A 40 g ducted quadcopter needs the flat part that joins its four ducts, its electronics and its canopy; 10,000 a year. From its centre, the ducts (32 mm bore) stand on top at (±22.6, ±22.6) mm, each fixed by 1.2 mm screws at (±11.7, ±11.7), (±7.7, ±26.6) and (±26.6, ±7.7), and each pulls up to 0.37 N. Boards sit 1.5 mm above and below on M2 screws at (±8, ±8), two canopy posts on M2 holes at (±18.0, 0); like holes at (0, ±18.0) complete the 25.5 mm square whoop pattern and stay empty here. Four motor sockets rise through it, filling |x| 6.3 to 11.8 and |y| 0.2 to 5.7, and their plugs are reached from below; a board header (7.6 x 1.8 mm at y = 9.9) and a USB socket (7.5 x 2.5 mm at y = 14.2) also pass. Battery leads pass 0.2 mm under it, a radio receiver sits just above, and the craft falls 1.5 m onto hard floors.

Leads this close to the plate and a receiver above it rule out anything that conducts, so it is glass-epoxy laminate, drilled and routed from 1.2 mm sheet. It also springs back after a fall.

Material stays only where load runs. A web 11.6 mm wide holds the middle, four diagonal spars of 4.6 mm lead to the ducts, and 3.3 mm bars tie the ducts together. Under each duct a narrow horn follows the wall and leaves the bore open to the air, but for three small lugs round the screws.

The tightest spar section is at a board screw, where hole and socket bay leave 1.2 + 0.95 = 2.15 mm, modulus 0.52 mm³. Thrust of 0.37 N at 20.7 mm gives 15 MPa, far below the laminate's 300 MPa or more.

Side bays clear the motor sockets by 0.3 mm along their sides and 0.1 mm at the rounded corners, and join windows that admit the plugs. Inside corners are rounded to 1 mm for the router. The 1.4 mm duct holes keep 0.9 mm of edge, the likeliest place to chip.

The model, in CadQuery:

```python
"""Centre plate."""

import math
import cadquery as cq

WHEELBASE = 64
ARM = WHEELBASE / 2 / math.sqrt(2)
CORNERS = [(-1, -1), (1, -1), (1, 1), (-1, 1)]  # front right, front left, rear left, rear right
THROAT_R = 16
BOSS_ANGLES = (-60, 0, 60)
BOSS_R = 15.5
PLATE_T = 1.2
WHOOP = 25.5 / math.sqrt(2)
STACK_PITCH, M2_CLEAR = 16, 2.2
HORN_R, LUG_R, LUG_HOLE = 17.8, 1.6, 1.4
BAR_W, EYE_R, PLATE_FILLET = 3.3, 2.6, 1
SPAR_W, WEB_W, WEB_L, BAY_L, VENT_W, VENT_L, EYE_INSIDE = 4.6, 11.6, 17.4, 11.9, 6, 10, 2.2
STACK = [(sx * STACK_PITCH / 2, sy * STACK_PITCH / 2) for sx, sy in CORNERS]
MOTOR_MOUTH_X = 11.75


def polar(r, angle):
    return r * math.cos(math.radians(angle)), r * math.sin(math.radians(angle))


def inward(sx, sy):
    return math.degrees(math.atan2(-sy, -sx))


def corner(sx, sy, z=0):
    """Where a duct and its motor stand, with +x toward the middle."""
    return cq.Location((sx * ARM, sy * ARM, z), (0, 0, inward(sx, sy)))


DUCT_SCREWS = [(sx * ARM + polar(BOSS_R, inward(sx, sy) + a)[0], sy * ARM + polar(BOSS_R, inward(sx, sy) + a)[1])
               for sx, sy in CORNERS for a in BOSS_ANGLES]
WHOOP_HOLES = [polar(WHOOP, a) for a in (0, 90, 180, 270)]
MOTORS = [(sx * ARM, sy * ARM) for sx, sy in CORNERS]


def fillet_centre(x0, r0, x1, r1):
    """The point at r0 from (x0, 0) and r1 from (x1, 0), on the +y side."""
    d = x1 - x0
    x = (r0**2 - r1**2 + d**2) / (2 * d)
    return x0 + x, math.sqrt(r0**2 - x**2)


def make_horn():
    """An arc under the duct with three screw lugs, its inner corners rounded."""
    first, middle, last = BOSS_ANGLES
    lug_end = HORN_R - 0.1 - LUG_R  # centre of a lug's outer end
    k = LUG_R / (LUG_R + PLATE_FILLET)

    def at(x, y, a):
        """A point in the frame of the lug at angle a, with x along its radius."""
        c, s = polar(1, a)
        return x * c - y * s, x * s + y * c

    # between the throat and a lug
    fx, fy = fillet_centre(0, THROAT_R - PLATE_FILLET, BOSS_R, LUG_R + PLATE_FILLET)
    throat_x, throat_y = (v * THROAT_R / (THROAT_R - PLATE_FILLET) for v in (fx, fy))
    lug_x, lug_y = BOSS_R + k * (fx - BOSS_R), k * fy

    # between the horn's tip and its end lug
    tx, ty = fillet_centre(lug_end, LUG_R + PLATE_FILLET, HORN_R, PLATE_FILLET)
    end_x, end_y = lug_end + k * (tx - lug_end), k * ty
    mx, my = (HORN_R + end_x) / 2 - tx, end_y / 2 - ty
    m = PLATE_FILLET / math.hypot(mx, my)

    return (
        cq.Workplane("XY")
        .moveTo(*at(HORN_R, 0, first))
        .threePointArc(at(HORN_R, 0, middle), at(HORN_R, 0, last))
        .threePointArc(at(tx + m * mx, ty + m * my, last), at(end_x, end_y, last))
        .tangentArcPoint(at(lug_end, LUG_R, last), relative=False)
        .lineTo(*at(BOSS_R, LUG_R, last))
        .tangentArcPoint(at(lug_x, -lug_y, last), relative=False)
        .tangentArcPoint(at(throat_x, -throat_y, last), relative=False)
        .tangentArcPoint(at(throat_x, throat_y, middle), relative=False)
        .tangentArcPoint(at(lug_x, lug_y, middle), relative=False)
        .tangentArcPoint(at(lug_x, -lug_y, middle), relative=False)
        .tangentArcPoint(at(throat_x, -throat_y, middle), relative=False)
        .tangentArcPoint(at(throat_x, throat_y, first), relative=False)
        .tangentArcPoint(at(lug_x, lug_y, first), relative=False)
        .tangentArcPoint(at(BOSS_R, -LUG_R, first), relative=False)
        .lineTo(*at(lug_end, -LUG_R, first))
        .tangentArcPoint(at(end_x, -end_y, first), relative=False)
        .tangentArcPoint(at(HORN_R, 0, first), relative=False)
        .close()
        .extrude(PLATE_T)
    )


def make_windows():
    """The openings between the web, the spars, the horns and the bars."""
    windows = (
        cq.Workplane("XY")
        .rect(2 * WHOOP - BAR_W, 2 * WHOOP - BAR_W)
        .extrude(PLATE_T)
        .cut(cq.Workplane("XY").pushPoints(MOTORS).circle(HORN_R).extrude(PLATE_T))
    )
    spar = cq.Workplane("XY").rect(WHEELBASE, SPAR_W).extrude(PLATE_T)
    for turn in (45, -45):
        windows = windows.cut(spar.rotate((0, 0, 0), (0, 0, 1), turn))
    windows = (
        windows
        .cut(cq.Workplane("XY").polarArray(WHOOP, 0, 180, 3).circle(EYE_INSIDE).extrude(PLATE_T))
        .cut(cq.Workplane("XY").pushPoints(WHOOP_HOLES[3:]).circle(EYE_R).extrude(PLATE_T))
        .union(cq.Workplane("XY").rect(2 * MOTOR_MOUTH_X, BAY_L).extrude(PLATE_T))
        .cut(cq.Workplane("XY").rect(WEB_W, WEB_L).extrude(PLATE_T))
        .union(cq.Workplane("XY").rect(VENT_W, VENT_L).extrude(PLATE_T))
    )
    # the corners where a bay meets a spar stay sharp
    bay_corner_x = BAY_L / 2 + SPAR_W / math.sqrt(2)
    return (
        windows.edges("|Z")
        .filter(lambda e: abs(abs(e.Center().x) - bay_corner_x) > 1e-3)
        .fillet(PLATE_FILLET)
    )


def make_plate():
    """A vented web with a bay for the motor sockets on each side, four spars, a horn under each duct, and four bars that tie the horns together."""
    side = WHOOP + BAR_W / 2
    outline = (
        cq.Workplane("XY")
        .rect(2 * side, 2 * side)
        .extrude(PLATE_T)
        .cut(cq.Workplane("XY").pushPoints(MOTORS).circle((HORN_R + THROAT_R) / 2).extrude(PLATE_T))
    )
    horn = make_horn().val()
    for c in CORNERS:
        outline = outline.union(cq.Workplane(obj=horn.moved(corner(*c))))
    for turn in (0, 90):
        outline = outline.union(
            cq.Workplane("XY").slot2D(2 * (WHOOP + EYE_R), 2 * EYE_R, turn).extrude(PLATE_T)
        )
    # where the bars meet the horns and the eyes
    outline = (
        outline.edges("|Z")
        .filter(lambda e: abs(max(abs(e.Center().x), abs(e.Center().y)) - side) < 1e-3)
        .fillet(PLATE_FILLET)
    )
    return outline.cut(make_windows())


plate = (
    make_plate()
    .cut(cq.Workplane("XY").pushPoints(WHOOP_HOLES + STACK).circle(M2_CLEAR / 2).extrude(PLATE_T))
    .cut(cq.Workplane("XY").pushPoints(DUCT_SCREWS).circle(LUG_HOLE / 2).extrude(PLATE_T))
)

result = plate
```
